The front of a mower's deck must let standing grass in and keep stones from flying out. This piece closes that opening.

- Opening: 549 mm wide between steel skirts.
- Fixing: four M6 bolts at ±78 and ±234 mm from the middle, with a steel strip 24 mm high, centred on the bolts, clamping from the front.
- The skirts' lower edge is 74 mm below the bolt line, and the piece should reach as far.
- The knife tips pass about 100 mm behind it at 94 m/s.
- Grass, twigs and uneven ground push it back thousands of times an hour, and it must fall shut again.
- Sun, frost, wet grass and a little petrol.
- It wears, so a depot should be able to replace it cheaply.

Grass has to push through in one place while the rest stays shut, so I use a rubber sheet slit into flaps. EPDM stands sun and frost. It swells in petrol, but here it meets only splashes and is cheap to renew. A steel-rule die cuts the whole outline from 4 mm sheet in one stroke.

The sheet is 545 mm wide, which leaves 2 mm at each skirt. Seven flaps put each of the four bolts near the middle of a flap, so no slit runs toward a bolt hole. The five inner flaps are about 73 mm wide and the two outer ones about 76 mm, and each swings over a free length of 58 mm.

The slits are 4.5 mm wide, and their upper corners are rounded to slow tearing. They end 4 mm below the clamping strip, so the flaps stay joined by whole rubber. How well the flaps stop stones needs a throwing test.

CAD program (OpenSCAD, mm):

```openscad
// Curtain.

$fn = 96;
eps = 0.01;

FRAME_T = 3.42;
CLEAR_6 = 6.6;  // clearance hole
CUT_HEIGHT = 120;
DECK_HALF = 278;
SKIRT_Z = CUT_HEIGHT - 6;
CURTAIN_T = 4;
CURTAIN_Z = 188;
CURTAIN_BOLTS = [-234, -78, 78, 234];
FLAPS = 7;

half = DECK_HALF - FRAME_T - 2;
low = SKIRT_Z - CURTAIN_Z;
top = 13;
slit = CURTAIN_T / 2 + 0.25;  // half the width of a slit
slit_top = -16;
slit_r = 2;

// A slit, open at the bottom, with rounded upper corners.
module slit_outline() {
    hull() {
        for (side = [-1, 1])
            translate([side * (slit - slit_r), slit_top - slit_r])
                circle(r = slit_r);
        translate([-slit, low - eps])
            square([2 * slit, 1]);
    }
}

// A strip that is slit into flaps.
module curtain_outline() {
    difference() {
        translate([-half, low])
            square([2 * half, top - low]);
        for (k = [1 : FLAPS - 1])
            translate([half * (2 * k / FLAPS - 1), 0])
                slit_outline();
    }
}

module curtain() {
    linear_extrude(height = CURTAIN_T)
        difference() {
            curtain_outline();
            for (x = CURTAIN_BOLTS)
                translate([x, 0])
                    circle(d = CLEAR_6);
        }
}

curtain();
```
